Behind the motor of a robot joint sits a round drive board, 84 mm across, which needs a carrier that also takes away its heat. Measured from the joint's axis, the carrier rests on four M3 standoffs on a 76 mm circle, the first at 45°. The board hangs on three press-in M3 standoffs, with 4.2 mm shanks, at 16.5 mm radius and at 60°, 180° and 300°, 3 mm clear of the carrier. Each of these is also pulled toward the board by a 36 N spring load from the joint's cover. An 18 mm tube turns through the centre in a flanged bush of 20 mm outside diameter, and has to be steadied there. The power stage presses a 12 × 14 mm thermal pad onto the carrier at 23 mm radius. The housing is 100 mm inside, and wires pass the rim. 1,500 are needed a year.

A flat disc does all of this, so it is laser cut from 3 mm 5052 sheet, with no tooling. Aluminium spreads the heat from under the small pad over the whole disc, and is soft enough for the press-in standoffs to bite.

The disc is 84 mm across, the same as the board. That leaves 2.3 mm of metal outside the four 3.4 mm screw holes and 8 mm to the housing for the wires. The 20 mm centre hole and the three 4.2 mm holes are reamed after cutting, because a laser edge is too rough and tapered to seat a bush or a press-in part well. The standoffs go in from the motor's side, so the cover's pull draws their heads onto the plate instead of out of it.

CAD program (CadQuery, mm):

```python
"""Arm rear plate."""

import cadquery as cq

CLEAR = {2: 2.4, 2.5: 2.9, 3: 3.4, 4: 4.5, 5: 5.5, 6: 6.6, 8: 9}
POST_RADIUS, POST_ANGLES = 16.5, (60, 180, 300)  # posts that carry a cap
STANDOFF_ANGLE = 45
PLATE = 3
CLINCH_HOLE = 4.2


class Rear:
    """What lies behind the gear, for one motor diameter."""

    def __init__(self, d, stator, tube, board):
        self.board = board
        self.tube_tail = tube - 1
        self.bush = self.tube_tail + 2
        self.circle = (stator + d) / 2


ARM_REAR = Rear(d=82, stator=70, tube=19, board=84)

r = ARM_REAR

result = (
    cq.Workplane("XY")
    .circle(r.board / 2)
    .circle(r.bush / 2)
    .polarArray(r.circle / 2, STANDOFF_ANGLE, 360, 4)
    .circle(CLEAR[3] / 2)
    .polarArray(POST_RADIUS, POST_ANGLES[0], 360, len(POST_ANGLES))
    .circle(CLINCH_HOLE / 2)
    .extrude(PLATE)
)
```
